This gear sits on a servo motor and turns the base axis of a painting robot through a larger gear. All distances are from the motor's mounting face.

- Motor shaft: 22 mm, from a shoulder at 6 mm to its end at 42.5 mm. It has a 6 mm key from 10 to 40 mm and an M6 thread in its end.
- Mating gear: module 2, 88 teeth, 20° pressure angle, teeth from 23 to 41 mm, axis 110 mm away.
- Room: a 56 mm bore, 53.5 mm deep, open toward the mating gear. It must also hold whatever secures the pinion.
- Torque: 8.3 N m continuous, 21 N m at the peak, in both directions, at up to 2,940 rpm.
- It runs in grease.
- 300 a year.

The centre distance settles the tooth count: 2 × 110 / 2 − 88 = 22. At the peak the teeth carry 21 / 0.022 = 955 N. Since they reverse at nearly 3,000 rpm, I take 16MnCr5, hobbed, then case-hardened for wear and ground.

The teeth run from 21 to 43 mm, 2 mm past the mating gear at each end, so small errors in depth cost no contact. Their 48 mm tip circle leaves 4 mm to the bore.

A 36 mm hub fills the length back to the shaft's shoulder and gives the key its full bearing. It stays below the 39 mm root circle, so the hob runs out freely, and it leaves 4.2 mm over the keyway. The front face stands 0.5 mm beyond the shaft, so that a washer and end screw clamp the pinion and not the shaft.

CAD program (CadQuery, mm):

```python
"""J1 pinion."""

import math
import cadquery as cq

KEYWAY = {5: (5, 3, 2.3), 6: (6, 3.5, 2.8), 8: (7, 4, 3.3)}  # DIN 6885 width: height, in shaft, in hub


def unit(angle):
    return math.cos(math.radians(angle)), math.sin(math.radians(angle))


def polar(r, angle):
    return r * unit(angle)[0], r * unit(angle)[1]


shaft, reach, key = 22, 43, 6
J1_GEARS = (2, 88, 22)  # module, wheel, pinion
BACKLASH = 0.06
DECK_Z = 359
J1_TEETH = (318, 336)


def flank(module, teeth, count, backlash):
    """(radius, half angle) along an involute tooth, from root to tip."""
    pitch = module * teeth / 2
    base, root, tip = pitch * unit(20)[0], pitch - 1.25 * module, pitch + module

    def involute(r):
        angle = math.acos(min(base / r, 1))
        return math.tan(angle) - angle

    half, low = (math.pi * module / 2 - backlash) / (2 * pitch) + involute(pitch), max(base, root)
    radii = [root] * (root < base) + [low + (tip - low) * k / (count - 1) for k in range(count)]
    return [(r, math.degrees(half - involute(r))) for r in radii]


module, teeth = J1_GEARS[0], J1_GEARS[2]
face = (DECK_Z - J1_TEETH[1] - 2, DECK_Z - J1_TEETH[0] + 2)  # of the teeth, from and to
hub = 36
ends = (6, reach)

# Turned blank, with its outside corners chamfered
blank = (
    cq.Workplane("XY", origin=(0, 0, ends[0]))
    .circle(hub / 2)
    .extrude(face[0] - ends[0])
    .union(
        cq.Workplane("XY", origin=(0, 0, face[0]))
        .circle(module * (teeth + 2) / 2)
        .extrude(face[1] - face[0])
    )
    .cut(cq.Workplane("XY", origin=(0, 0, ends[0])).circle(shaft / 2).extrude(ends[1] - ends[0]))
)
blank = (
    blank.edges("%CIRCLE")
    .filter(lambda e: abs(e.radius() - hub / 2) > 0.01 or e.Center().z < face[0] - 1)
    .chamfer(0.3)
)

# Tooth gaps: a disc around the outline of the teeth
side = flank(module, teeth, 3, BACKLASH)
gaps = cq.Workplane("XY", origin=(0, 0, face[0])).circle(module * (teeth + 4) / 2)
for k in range(teeth):
    rise, fall = ([polar(r, 360 * k / teeth + way * a) for r, a in side] for way in (-1, 1))
    gaps = gaps.lineTo(*rise[0]) if k else gaps.moveTo(*rise[0])
    gaps = (
        gaps.lineTo(*rise[1])
        .threePointArc(rise[2], rise[3])
        .lineTo(*fall[3])
        .threePointArc(fall[2], fall[1])
        .lineTo(*fall[0])
    )
gaps = gaps.close().extrude(face[1] - face[0])

to = shaft / 2 + KEYWAY[key][2]
keyway = (
    cq.Workplane("XY", origin=(0, 0, ends[0]))
    .center(to / 2, 0)
    .rect(to, key)
    .extrude(ends[1] - ends[0])
)

result = blank.cut(gaps).cut(keyway)
```
